Left half of a toy's twin-motor gearbox, greased; 200,000 a year. Depths run outward from the joint plane; positions are x/z, aft and above the floor.

- 1.5 mm wheel shaft: −1.5/11. Wheel 10.5 to 14.5 deep, hub from 11.45; 25 N upward.
- Fixed 1 mm pins: −5.98/14.76 and 1.01/17.03, ending 8 deep; −9.48/16.03, ending 8.75 deep.
- Tongue crank: 3.1 mm bore, 2.85 to 5.9 deep, at −15.14/18.10.
- Gears: up to 5.9 deep; largest radius 6.2.
- Motor: 6 × 10 mm, axis 3 deep, z 17.03, from x 7.66; leads leave upward behind it.
- Tongue: 2.8 × 0.7 mm, through the crank's centre, rising forward 16°. Its yoke, 3.6 mm long, 3.6 mm across the joint plane and 5.2 mm high, moves 2.25 mm either way from there.
- Right half: 1.7 mm screws at −10.3/21.7 and 11.6/12; locating holes, 1.65 mm at −20.4/22.3 and a 1.44 mm slot at 11.2/22.4. A 0.8 mm plate lies between the halves.
- Head screws: x −19.2 and 13.2, 9.9 deep, clamping z 17 to 18.1.
- Circuit board: underside z 24.3, x −3.5 to 11.6.
- Lower circuit board: top face z 8.95, x 7.2 to 19; to be backed between x 12.5 and 13.7.
- Neck: swings behind the gearbox, as far forward as x 20.9.

Every shaft position of the left gear train lives in this one ABS moulding, so its gear centres depend on a single tool. All bores and bosses run square to the joint plane, and a two-plate mould releases them.

The wheel load governs the outside. A bearing post reaches 11.3 mm deep and gives the shaft a greased bore 5.3 mm long. At the post's root, 25 N × 5.3 mm = 133 N·mm makes about 28 MPa.

The pins press into 0.99 mm blind bores. The crank turns on a 3 mm post, cored from outside to avoid a sink mark. Two 1.4 mm dowels, also cored, stand 3.5 mm proud and guide the right half on.

The motor lies in a cradle, with a duct behind it for the leads. The rims of the duct and of the tongue's guide lean 5°, because the mould halves shut on each other there. Ledges on top carry the board. Ears meet the head screws. The axle lies nearer the rear one, which takes 25 N × 17.7 / 32.4 = 13.7 N. At its root, 13.7 N × 2.7 mm would make up to 48 MPa in an ear 4 mm wide, and ABS yields at about 45 MPa. Both ears are therefore 5 mm wide, with the extra millimetre toward the axle, which brings this down to 38 MPa. They are still the weakest spot, 16% below yield.

CAD program (build123d, mm):

```python
"""Gearbox left. Side is set to -1, which makes the left half of the gearbox; 1 would make the right half.
X runs aft, Z up from the floor, and the joint plane is Y = 0: the left half's depths run toward -Y."""

import math
from itertools import pairwise
from build123d import *

DRAFT = 0.7
SLOPE = math.tan(math.radians(DRAFT))
HEAD_SCREWS = [(x, side * 9.9) for x in (-19.2, 13.2) for side in (-1, 1)]
LUG_Z, LUG_T = 17.0, 1.1
SCREW_PILOT = 1.35
SCREW_CLEAR = 1.9
BOSS_D, WELL_D, WELL_WALL, LEAD_IN = 3.6, 3.5, 0.95, 0.3
PIN_D = 1.0
PIN_TIGHT = 0.99
PIN_SLIP = 1.02
LONG_PIN, SHORT_PIN = 16, 5
SHAFT_RUN = 1.6
AXLE = Vector(-1.5, 11.0)
MODULE = 0.3
PINION_TEETH = 9
SECOND_TEETH = 40
OUTPUT_TEETH = 30
IDLER_TEETH = 15
CRANK_TEETH = 26
SHIFT = 0.4
SECOND_WAY, CROWN_WAY, TONGUE_WAY = 140.0, 18.0, 160.0  # from each gear to the next, up from aft
toward = lambda way, length: Vector(math.cos(math.radians(way)), math.sin(math.radians(way))) * length
SECOND = AXLE + toward(SECOND_WAY, MODULE * (OUTPUT_TEETH + PINION_TEETH) / 2)
CROWN = SECOND + toward(CROWN_WAY, MODULE * (SECOND_TEETH + PINION_TEETH) / 2)
IDLER = SECOND + toward(TONGUE_WAY, MODULE * ((PINION_TEETH + IDLER_TEETH) / 2 + SHIFT))
CRANK = IDLER + toward(TONGUE_WAY, MODULE * ((IDLER_TEETH + CRANK_TEETH) / 2 - SHIFT))
CROWN_OUT = 5.2
PLATE_T = 0.8
PLATE_SPAN = (-12.3, 6.9)
CROWN_END = 3.75
INNER_GEARS = (2.4, 3.6)
IDLER_PIN = INNER_GEARS[1] + 0.15  # the depth of its head
POST_D = 3.0
POST_END = 3.0
CORE_D = 1.2
MOTOR_D = 6.0
MOTOR_L = 10.0
MOTOR_X = CROWN.X + 6.65
CASE_IN, CASE_OUT, CASE_WALL, CASE_EDGE, CASE_PLAY, BEARING_END = 6.0, 7.2, 1.0, 0.8, 0.3, 11.3
CORNER_R, SHUT_OFF = 0.6, 5.0  # radius of inside corners, and the lean of a window's rim, where a mould's halves shut on each other
BAY_WALL, DUCT_HALF, DUCT_L = 1.2, 4.0, 1.85  # the duct takes the motors' leads up, out of the neck's reach
MOTOR_END = MOTOR_X + MOTOR_L
CASE_END = MOTOR_END + DUCT_L + CASE_WALL
DECK = CROWN.Y + CROWN_OUT + CASE_PLAY + CASE_WALL
CASE_BOSS, CLEAR_BOSS = 1.65, 1.81  # radius round a dowel or a screw's pilot in the left half, and round its hole in the right half
CASE_SCREWS = [(Vector(-10.3, DECK - 1.85), CASE_OUT), (Vector(11.6, 12.0), 5.6)]  # each with the depth of its seat, clear of the wheel
DOWELS, DOWEL_D, DOWEL_L, DOWEL_BOSS = [Vector(-20.4, 22.3), Vector(11.2, 22.4)], 1.4, 3.5, 4.5  # they enter before the second gears' pin and the teeth do; the crown gears' pin enters first, in a free hole
DOWEL_SLIP, FREE_FIT = 0.04, 0.25
THROW = 2.25
YOKE = (3.6, 3.6, 5.2)
TONGUE_RISE = 16.0
TONGUE_W = 2.8
TONGUE_T = 0.7
NOSE = CRANK + toward(180 - TONGUE_RISE, 0.95)  # the centre of the gearbox's round front end
GUIDE_END, GUIDE_PLAY = 8.5, 0.15
RAIL_T, RAIL_SET, RAIL_SPAN = 0.9, 1.5, (-5.2, 3.0)  # two rails of the right half back the yoke, from the front wall to just short of the second gear
TONGUE_LINE = Pos(CRANK.X, 0, CRANK.Y) * Rot(0, TONGUE_RISE, 0)
DUCT_RIM = Plane((0, -DUCT_HALF - CASE_WALL, CROWN.Y + MOTOR_D / 2 + BAY_WALL)).rotated((SHUT_OFF, 0, 0))  # of the left half's two windows; the right half mirrors them
GUIDE_RIM = Plane(TONGUE_LINE * Pos(-GUIDE_END, 0, 0) * Rot(0, 0, SHUT_OFF) * Rot(0, -90, 0))
BOARD_FROM = -3.5
BOARD_TO = 11.6
BOARD_Z = 24.3
BOARD_T = 0.8
BOARD_TOP = BOARD_Z + BOARD_T
BELLY_Z = 8.15
SWITCH_X = 10.6
SOCKET_X = 15.5


def post(x, y, start, end, d, draft=DRAFT):
    """An upright cone of diameter d at start, which widens toward end by its draft."""
    return Solid.make_cone(d / 2, d / 2 + abs(end - start) * math.tan(math.radians(draft)), abs(end - start), Plane((x, y, start), z_dir=(0, 0, end - start)))


def block(x, y, start, end, size, draft=DRAFT):
    """An upright block of that size at start, which widens toward end by its draft."""
    grow = 2 * abs(end - start) * math.tan(math.radians(draft))
    corners = lambda z, more: [Vector(x + u * (size[0] + more) / 2, y + v * (size[1] + more) / 2, z) for u, v in ((-1, -1), (1, -1), (1, 1), (-1, 1))]
    near, far = corners(start, 0), corners(end, grow)
    sides = [(near[k - 1], near[k], far[k], far[k - 1]) for k in range(4)]
    return Solid(Shell([Face(Wire.make_polygon(f)) for f in (near, far, *sides)]))


def turned(*profile):
    """A body of revolution about Z, from points of radius and height."""
    with BuildPart() as part:
        with BuildSketch(Plane.XZ):
            Polygon(*profile, align=None)
        revolve(axis=Axis.Z)
    return part.part


def lead_in(d, at, way, size=LEAD_IN):
    """The chamfer of a bore of diameter d, at a mouth that opens along Z (way 1) or against it."""
    return Solid.make_cone(d / 2 - 0.1, d / 2 + size + 0.1, size + 0.2, Plane((0, 0, at - way * (size + 0.1)), z_dir=(0, 0, way)))


def case_outline(grow=0.0):
    """A band round the gears and the yoke: the gear room, or, grown by its wall, the gearbox."""
    tip = lambda teeth: MODULE * (teeth / 2 + 1 - SHIFT) + CASE_PLAY
    circles = [(NOSE, DECK - CASE_WALL - NOSE.Y), (SECOND, tip(SECOND_TEETH)), (AXLE, tip(OUTPUT_TEETH)), (CROWN, CROWN_OUT + CASE_PLAY)]
    ways = [math.degrees(math.atan2((q - p).Y, (q - p).X) - math.acos((r - s) / (q - p).length)) for (p, r), (q, s) in pairwise(circles + circles[:1])]
    edges = []
    for k, (centre, r) in enumerate(circles):
        before, after, (onward, next_r) = ways[k - 1], ways[k - 1] + (ways[k] - ways[k - 1]) % 360, circles[(k + 1) % len(circles)]
        edges += [Edge.make_three_point_arc(*[centre + toward(way, r + grow) for way in (before, (before + after) / 2, after)]),
                  Edge.make_line(centre + toward(after, r + grow), onward + toward(after, next_r + grow))]
    return Face(Wire(edges))


def plate_outline(grow=0.0):
    """The part of the gearbox's outline that the middle plate fills."""
    with BuildSketch() as outline:
        add(case_outline(CASE_WALL + grow))
        with Locations((sum(PLATE_SPAN) / 2, CROWN.Y)):
            Rectangle(PLATE_SPAN[1] - PLATE_SPAN[0] + 2 * grow, 2 * DECK, mode=Mode.INTERSECT)
    return outline.face()


LEFT, RIGHT = SIDES = -1, 1
side = LEFT

bay, guide, across = MOTOR_D / 2 + 0.02, Pos(CRANK) * Rot(0, 0, -TONGUE_RISE), Plane.XZ.location
floor, roof, slot = CROWN.Y - bay - BAY_WALL, CROWN.Y + bay + BAY_WALL, TONGUE_T / 2 + GUIDE_PLAY
if side < 0:  # each pin's place, bore, mouth and end
    pins = [(SECOND, PIN_TIGHT, CASE_IN, LONG_PIN / 2), (CROWN, PIN_TIGHT, CROWN_END + 0.1, LONG_PIN / 2), (IDLER, PIN_TIGHT, CASE_IN, IDLER_PIN + SHORT_PIN)]
else:
    pins = [(SECOND, PIN_SLIP, CASE_IN, LONG_PIN / 2 + 0.1), (CROWN, PIN_D + FREE_FIT, CROWN_END + 0.1, LONG_PIN / 2 + 0.1)]
(front_screw, _), (rear_screw, rear_seat) = CASE_SCREWS
(front_dowel, rear_dowel), boss_d = DOWELS, 2 * (CASE_BOSS if side < 0 else CLEAR_BOSS)

def slab(x0, x1, z0, z1, deep, at=Pos(), mode=Mode.ADD):
    add(across * at * block((x0 + x1) / 2, (z0 + z1) / 2, 0, deep, (x1 - x0, z1 - z0), -DRAFT), mode=mode)

def boss(at, start, end, d, draft=DRAFT, mode=Mode.ADD):
    add(across * post(at.X, at.Y, start, end, d, draft), mode=mode)

with BuildPart() as half:
    with BuildSketch(Plane.XZ):
        add(case_outline(CASE_WALL))
    extrude(amount=CASE_OUT, taper=DRAFT)
    fillet(half.faces().sort_by(Axis.Y)[0].edges(), CASE_EDGE)
    slab(CROWN.X, MOTOR_END + BAY_WALL, floor, roof, CASE_OUT)  # motor bay
    with BuildPart():  # duct
        slab(MOTOR_END - 1.5, CASE_END, CROWN.Y - 2.5, roof + 1, DUCT_HALF + CASE_WALL)
        split(bisect_by=DUCT_RIM, keep=Keep.BOTTOM)
    with BuildPart():  # tongue guide
        slab(-GUIDE_END - 1, -THROW, -slot - 1.05, slot + 1.05, TONGUE_W / 2 + 1.2, guide)
        split(bisect_by=GUIDE_RIM, keep=Keep.BOTTOM)
    slab(BOARD_FROM - 0.85, BOARD_FROM + 1, DECK - 0.8, BOARD_Z, CASE_OUT - 0.1)  # the board's seats and stops
    slab(BOARD_FROM - 0.85, BOARD_FROM - 0.05, BOARD_Z - 1, BOARD_TOP - 0.2, CASE_OUT - 0.1)
    slab(BOARD_TO - 0.7, BOARD_TO + 0.95, roof - 0.5, BOARD_Z, CASE_OUT)
    slab(BOARD_TO + 0.05, BOARD_TO + 0.95, BOARD_Z - 1, BOARD_TOP - 0.2, CASE_OUT)
    slab(SWITCH_X + 1.9, SOCKET_X - 1.8, BELLY_Z + BOARD_T, floor + 0.5, 1.8)  # backs the belly board
    boss(rear_screw, CASE_OUT - 0.1 if side < 0 else rear_seat, 0, boss_d + 0.15)
    for at in DOWELS:
        boss(at, DOWEL_BOSS, 0, boss_d)
    for x, y in HEAD_SCREWS[1::2]:
        middle = x + math.copysign(0.5, AXLE.X - x)  # an ear is 5 wide, and reaches further toward the axle
        slab(middle - 2.5, middle + 2.5, LUG_Z - 0.09, LUG_Z + LUG_T + 0.09, y + 0.3)
        with BuildSketch(Plane.XY.offset(LUG_Z - 1)):
            with Locations((x, -y - 2)):
                SlotCenterToCenter(4, SCREW_CLEAR, rotation=90)
        extrude(amount=3, mode=Mode.SUBTRACT)
    with BuildPart(mode=Mode.SUBTRACT) as room:  # for the gears
        with BuildSketch(Plane.XZ):
            add(case_outline())
        extrude(amount=CASE_IN, taper=DRAFT)
        fillet(room.faces().sort_by(Axis.Y)[0].edges(), CORNER_R)
    boss(front_screw, 0, CASE_IN + 0.5, boss_d)
    with BuildSketch(Plane.XZ):
        add(plate_outline(0.05))
    extrude(amount=PLATE_T / 2, mode=Mode.SUBTRACT)
    with BuildPart(mode=Mode.SUBTRACT):  # the motor's cradle
        with BuildSketch(Plane.YZ.offset(MOTOR_X - 1)):
            with Locations((0, CROWN.Y)):
                SlotCenterToCenter(MOTOR_D, 2 * bay)
        extrude(amount=MOTOR_L + 2)
        slab(MOTOR_X - 0.08, MOTOR_END + 0.08, CROWN.Y - 4, CROWN.Y + 4, CASE_OUT, mode=Mode.INTERSECT)
    slab(CROWN.X, MOTOR_X + 1, CROWN.Y - 1.9, CROWN.Y + 1.9, 5, mode=Mode.SUBTRACT)  # for the pinion
    slab(MOTOR_END - 0.5, MOTOR_END + DUCT_L, CROWN.Y - 1.4, roof + 1, DUCT_HALF, mode=Mode.SUBTRACT)  # for the leads
    slab(-GUIDE_END - 1, 0, -slot, slot, TONGUE_W / 2 + 0.12, guide, Mode.SUBTRACT)
    boss(AXLE, BEARING_END, CASE_IN + 0.5, BOSS_D)
    for at, d, mouth_at, end in pins:
        boss(at, end + 1, CASE_IN + 0.5, d + 2 * WELL_WALL)
        if mouth_at < CASE_IN:
            boss(at, mouth_at, CASE_IN + 0.5, d + 2 * WELL_WALL)
    for at, d, mouth_at, end in [(AXLE, SHAFT_RUN, CASE_IN, BEARING_END), *pins]:
        with BuildSketch(Plane.XZ):
            with Locations(at):
                Circle(d / 2)
        extrude(amount=end, mode=Mode.SUBTRACT)
        add(across * Pos(at) * lead_in(d, mouth_at, -1), mode=Mode.SUBTRACT)
    if side < 0:
        add(across * Pos(CRANK) * turned((0, POST_END), (POST_D / 2 - LEAD_IN, POST_END), (POST_D / 2, POST_END + LEAD_IN), (POST_D / 2, CASE_IN + 0.5), (0, CASE_IN + 0.5)))
        boss(CRANK, POST_END + 1, CASE_OUT + 0.5, CORE_D, mode=Mode.SUBTRACT)
        for at in DOWELS:
            add(across * Pos(at) * turned((0, 0.5), (DOWEL_D / 2, 0.5), (DOWEL_D / 2, 0), (DOWEL_D / 2 - DOWEL_L * SLOPE, 0.5 - DOWEL_L), (DOWEL_D / 2 - LEAD_IN, -DOWEL_L), (0, -DOWEL_L)))
            boss(at, BAY_WALL, CASE_OUT + 0.5, CORE_D, mode=Mode.SUBTRACT)
        for at, _ in CASE_SCREWS:
            boss(at, CASE_OUT + 0.5, -0.5, SCREW_PILOT - 0.07, 0.55, Mode.SUBTRACT)
    else:
        for way in (-1, 1):  # the yoke's rails
            add(across * guide * block(sum(RAIL_SPAN) / 2, way * RAIL_SET, YOKE[1] / 2 + GUIDE_PLAY, CASE_IN + 0.5, (RAIL_SPAN[1] - RAIL_SPAN[0], RAIL_T)))
        boss(front_dowel, 0, CASE_OUT + 0.5, DOWEL_D + FREE_FIT, 0.55, Mode.SUBTRACT)
        add(across * Pos(front_dowel) * lead_in(DOWEL_D + FREE_FIT, 0, -1), mode=Mode.SUBTRACT)
        for depth, grow, reach, taper in ((0, 0, CASE_OUT + 0.5, -DRAFT), (-0.1, LEAD_IN + 0.1, LEAD_IN + 0.2, 45)):  # the rear dowel's slot and its lead-in
            with BuildSketch(Plane.XZ.offset(depth)):
                SlotCenterPoint(rear_dowel, rear_dowel + (rear_dowel - SECOND).normalized() * FREE_FIT / 2, DOWEL_D + DOWEL_SLIP + 2 * grow)
            extrude(amount=reach, taper=taper, mode=Mode.SUBTRACT)
        for at, _ in CASE_SCREWS:
            boss(at, 0, CASE_OUT + 0.5, SCREW_CLEAR, 0.55, Mode.SUBTRACT)
        boss(rear_screw, rear_seat, CASE_OUT + 0.5, WELL_D, mode=Mode.SUBTRACT)
        mirror(about=Plane.XZ, mode=Mode.REPLACE)

result = half.part
```
